The rod carries the force of a knee damper from a piston to an eye on the knee's lever. Counting from the piston's upper face, the eye's shoulder sits 49.6 mm up and brings an M6x1 stud 9 mm long. The piston is aluminium 7075-T6, 10.5 mm long, with an M8x1 thread right through. With the damper extended, a gland surrounds the rod from 1.5 to 17.5 mm up; it has a guide of 10.02 mm bore, a rubber seal and a wiper. The stroke is 31 mm, and much of it is used at every step. Bending the knee pushes with up to 10.4 kN, and straightening pulls with 3.1 kN. Oil wets one end, and dust and drips reach the other. The shop needs 1,500 rods each year.

The seal runs on this surface at every step, and grit reaches it, so the rod is turned from 42CrMo4, ground and hard-chromed. Its finished 9.96 mm leaves 0.06 mm of play in the guide.

The top is tapped M6 for the eye. The wall round that thread is the weakest section in compression, and it is thinnest at the very top, where the rod tapers to 9.36 mm: 10.4 kN on 40.5 mm² makes 257 MPa. The 5 mm hole under the thread goes on to 42 mm deep, which saves a few grams of moving steel and stops 6 mm short of the lower shoulder.

At the bottom an M8x1 stud, 10 mm long, fills the piston's thread without standing out below it. The shoulder above it takes the push. Alone it would press the piston with about 380 MPa, which 7075 can bear, and the locked thread shares the load. In pull, the stud's 6.6 mm relief has 91 MPa.

CAD program (CadQuery, mm):

```python
"""Piston rod."""

import math
import cadquery as cq

PIN_X, PIN_Z = -25, 4               # rod pin in the head's lever
PIVOT_X, PIVOT_Z = -3, -150         # lower pivot of the damper
DAMPER_L = math.hypot(PIN_X - PIVOT_X, PIN_Z - PIVOT_Z)
RUN = 0.04                          # play of running fits
DRILL_POINT = 118
ROD_D, ROD_THREAD, ROD_PITCH, ROD_STUD_L, ROD_HOLLOW_L = 10, 8, 1, 10, 42
PISTON_TOP = 81
EYE_DROP = 25
EYE_THREAD = 6
EYE_STUD_L = 9
ROD_L = DAMPER_L - EYE_DROP - PISTON_TOP


def point_of(d, angle=DRILL_POINT):
    return d / 2 / math.tan(math.radians(angle / 2))


def turned(*points):
    """Revolves a half section of (radius, z) about z."""
    return cq.Workplane("XZ").polyline(points).close().revolve(360, (0, 0), (0, 1))


def stud(d, pitch, z0, z1):
    """Half section of a male thread from its shoulder z0 to its tip z1, with relief and chamfer."""
    way, root = math.copysign(1, z1 - z0), d / 2 - 0.7 * pitch
    return [(root, z0), (root, z0 + way * 1.6 * pitch), (d / 2, z0 + way * 1.6 * pitch), (d / 2, z1 - way * 0.7 * pitch), (root, z1)]


r = (ROD_D - RUN) / 2
rod = turned((0, -ROD_STUD_L), *stud(ROD_THREAD, ROD_PITCH, 0, -ROD_STUD_L)[::-1], (r, 0), (r, ROD_L - 1), (r - 0.3, ROD_L), (0, ROD_L))

drill_d = EYE_THREAD - 1
tap_end = ROD_L - EYE_STUD_L - 2
hollow_end = ROD_L - ROD_HOLLOW_L
hollow = turned(
    (0, ROD_L + 1),
    (EYE_THREAD / 2, ROD_L + 1),
    (EYE_THREAD / 2, tap_end),
    (drill_d / 2, tap_end),
    (drill_d / 2, hollow_end),
    (0, hollow_end - point_of(drill_d)),
)

result = rod.cut(hollow)
```
